- An upright on top of the moving upper unit of a carton taping machine, where a flexible conduit ends.
- Datum: the top face of the unit's 3 mm steel cover, on the upright's axis. The cover has a 16 mm hole there, and a rubber cable bush is pressed up through it, 5 mm into the upright.
- On the machine's far side the cover ends 10.2 mm from that axis, against a side plate. On the near side the emergency stop's box stands on the cover, 10 mm from the axis.
- The conduit arrives from above, 122 mm over the datum, and its end sleeve grips a 19 mm round over the top 40 mm.
- Three cables come down inside. Those of 7 and 3 mm go on through the cover; one of 5 mm, the emergency stop's, leaves sideways, about 40 mm above the datum, towards the machine's far side.
- Load: 200 N from a hand at the top, any direction.
- One per machine, 200 a year.

Two cables must go straight on and one must turn off, so I use a tube with a window. It is 19.05 mm across with a 1.5 mm wall, sawn to 122 mm and welded upright over the cover's hole, whose size matches the 16 mm bore.

The weld is short of room on two sides. With the emergency stop's box 10 mm from the axis, the tube would stand 0.5 mm from it, too close for a bead. I have asked the cover's designer to move the box's screw holes 3 mm towards the near side, which leaves 3.5 mm. On the far side the tube stands 0.7 mm from the cover's edge, so the bead there is dressed flush with that edge.

The window is one 12 mm hole, 40 mm up, drilled through the far wall only. That is wide enough to fish out a 5 mm cable, and it stays well below the conduit's sleeve. A cable chafed on sharp edges there could short the emergency stop's contact, so that the stop no longer works. Both edges are therefore rounded to 0.5 mm, before the tube is welded on.

At the base a 200 N hand gives 24.4 N m, or 72 MPa. The window is the tube's weaker place: only 16.4 N m arrives there, but with part of the wall gone and the edges rounded the stress is about 110 MPa in the worst direction. S235 has more than twice that, and it welds readily to the cover. The dressed bead, 0.7 mm wide and 2 mm high, has a throat of 0.67 mm; the hand puts 86 N on each millimetre of it, or about 130 MPa, which it also bears.

The part in CadQuery (millimetres):

```python
"""Short mast."""

import cadquery as cq

MAST_D = 19.05
MAST_WALL = 1.5
STUB_H = 122

STUB_WINDOW = (12, 40)
WINDOW_EDGE = 0.5

mast = cq.Workplane("XY").circle(MAST_D / 2).circle(MAST_D / 2 - MAST_WALL).extrude(STUB_H)

# the emergency stop's 5 mm cable leaves here, through the +y wall, on the far side
window = cq.Workplane("XZ", origin=(0, 0, STUB_WINDOW[1])).circle(STUB_WINDOW[0] / 2).extrude(-MAST_D)
mast = mast.cut(window)

mast = mast.edges("%BSPLINE").fillet(WINDOW_EDGE)  # the window's inner and outer edges, which would chafe the cable

result = mast
```
